A pipe robot holds itself with an air-filled rubber sleeve on a tubular core. This cap closes one end of the core, pinches the sleeve's lip airtight and carries a flexible hose. Eighty a year.

Datum: the core's end face, z outward. The core is 82 mm outside and 74 mm inside, with an M82 x 1 thread from z -7 to 0. The lip lies on it from z -13 to -7: rubber and cloth, 2.0 mm thick together. Beyond z -13 the sleeve folds outward when filled to 1.5 bar, and must not be cut.

The hose is 28 mm inside and 40 mm outside, and is clamped from outside over 14 mm. Leads and a rope that takes all the pull need a 20 mm way through. The rope hangs on a flat steel yoke, which lies flush with the core's end and bears on the inside of the cap, round this way, with up to 1.7 kN: all that the robot's two filled sleeves can hold.

Nothing may exceed 90 mm in diameter. It sits in dirty water and is opened for service with a hook spanner.

Thread, pinch and hose spigot must be concentric, so I turn the cap from aluminium 6061-T6 in two chuckings. It is 89 mm in diameter and 32 mm long.

The cap screws on until it bottoms on the core's end, so the pinch does not depend on the fitter. Over the lip its bore is 85.4 mm. That leaves 1.7 mm for 2.0 mm of rubber and cloth, a squeeze of 15%. The mouth's outer rim is rounded to 0.8 mm where the sleeve folds over it. The inner edge, which the sleeve bends over first, is rounded to 0.8 mm too: a chamfer of 0.6 x 1 mm would have two sharp corners, which can cut the sleeve. The mouth opens to 87 mm, so the 86 mm lip enters.

Behind the core a wall 5 mm thick leads to the spigot, 28 mm in diameter and 14 mm long. The bevel on its outside leaves 2.7 mm at the corner of the thread's undercut. Two grooves, 2 mm wide and 0.6 mm deep, let the clamped hose bite in. The way through is 20 mm.

The rope's yoke bends the wall most at the spigot's root. For a plate carried at the thread that is about 0.2 x 1700 = 340 N mm per mm of width. The rope sits 7 mm off the middle, which adds about 0.42 x 1700 x 7 / 41 = 122. In a wall of 3 mm they would together give 6 x 462 / 3² = 308 MPa, and the alloy yields at 276. The same bevel would leave that wall only 0.9 mm at the corner, which is too weak as well: if the thread holds the wall's edge stiffly, about 0.08 x 1700 = 136 N mm per mm bends it, or 6 x 136 / 0.9² = 1007 MPa.

With 5 mm of wall and 2.7 mm at the corner, the stress is 6 x 462 / 5² = 111 MPa at the spigot's root and 6 x 136 / 2.7² = 112 MPa at the corner. I still pull the first cap to 1.7 kN before the rest are made.

Eight holes of 3 mm take the hook spanner. They are 1.8 mm deep in a 3.5 mm wall, so they stay blind and do not leak.

The model, in build123d:

```python
"""Clamp cap."""

import math
from collections import namedtuple
from build123d import *

Bore = namedtuple("Bore", "at way d depth kind through pitch sink", defaults=("plain", True, 0, 0))


def sin(a):
    return math.sin(math.radians(a))


def cos(a):
    return math.cos(math.radians(a))


def polar(r, a, z=0):
    return (r * cos(a), r * sin(a), z)


def around(count, first=0):
    return [first + 360 * k / count for k in range(count)]


def pilot_depth(b):
    """How deep the tap drill goes in a blind tapped hole."""
    return b.depth + 2 * b.pitch


def half_section(points):
    """The face to revolve about Z, through (r, z); (r, z, radius) is reached by an arc, counter-clockwise if positive."""
    edges = []
    for a, b in zip(points, points[1:] + points[:1]):
        p, q = Vector(a[0], 0, a[1]), Vector(b[0], 0, b[1])
        if len(b) > 2:
            rise = math.copysign(abs(b[2]) - math.sqrt(max(b[2] ** 2 - (q - p).length ** 2 / 4, 0)), b[2])
            edges.append(Edge.make_three_point_arc(p, (p + q) / 2 + Vector(q.Z - p.Z, 0, p.X - q.X).normalized() * rise, q))
        else:
            edges.append(Edge.make_line(p, q))
    return Face(Wire(edges))


def groove(r, depth, z, width):
    """Four corners of a groove in a wall that is run through toward -z."""
    return [(r, z + width), (r + depth, z + width), (r + depth, z), (r, z)]


def drill(bores):
    """Cuts the holes in the part that is being built."""
    for b in bores:
        r = b.d / 2
        wall = [(b.sink / 2, -1), (b.sink / 2, 0), (r, b.sink / 2 - r)] if b.sink else [(r, -1 if b.through else 0)]
        wall.append((r, b.depth + (0.3 if b.through else 0)))
        if b.kind == "tapped" and not b.through:
            wall += [(r - b.pitch / 2, b.depth), (r - b.pitch / 2, pilot_depth(b))]
        point = 0 if b.through or "flat" in b.kind else wall[-1][0] / math.tan(math.radians(59))
        tool = Solid.revolve(half_section([(0, wall[0][1]), *wall, (0, wall[-1][1] + point)]), 360, Axis.Z)
        add(Plane(b.at, z_dir=b.way) * tool, mode=Mode.SUBTRACT)


CORE_D = 82
RING_D = 89
LIP_L = 6
LIP_GRIP = 85.4
CAP_DEPTH = 13
CLAMP_CAP_L = 18  # leaves a wall of 5 behind the core, for the pull of the rope's yoke
HOSE_BORE = 28
SPIGOT_L = 14
BARBS = (4, 9)
WAY_D = 20


def spigot(root):
    """A hose spigot with two grooves that the clamped hose bites into."""
    r = HOSE_BORE / 2
    return [(r, root), *[q for z in BARBS for q in groove(r, -0.6, root + z, 2)[::-1]], (r, root + SPIGOT_L - 1), (r - 1, root + SPIGOT_L), (WAY_D / 2, root + SPIGOT_L)]


CAP_MOUTH = [(CORE_D / 2 + 0.3, CAP_DEPTH), (CORE_D / 2 + 0.3, CAP_DEPTH - 2), (CORE_D / 2, CAP_DEPTH - 2), (CORE_D / 2, LIP_L), (LIP_GRIP / 2, LIP_L), (LIP_GRIP / 2, 0.8),
             (LIP_GRIP / 2 + 0.8, 0, 0.8), (RING_D / 2 - 0.8, 0), (RING_D / 2, 0.8, 0.8)]  # the sleeve folds over both rounds
CAP_HOLE_Z = LIP_L + 2.5


def cap_section(length, back_r, cavity):
    """A cap that pinches a bladder's lip and carries a hose spigot; its mouth is at z = 0."""
    return [*CAP_MOUTH, (RING_D / 2, CAP_DEPTH + 1.5), (back_r, length), *spigot(length), *cavity]


CLAMP_CAP = cap_section(CLAMP_CAP_L, 37, [(WAY_D / 2, CAP_DEPTH)])
CAP_HOLES = [Bore(polar(RING_D / 2, a, CAP_HOLE_Z), polar(-1, a), 3, 1.8, through=False) for a in around(8, 15)]  # blind, for a hook spanner
section = CLAMP_CAP
holes = CAP_HOLES

with BuildPart() as p:
    revolve(half_section(section), Axis.Z)
    drill(holes)

result = p.part
```
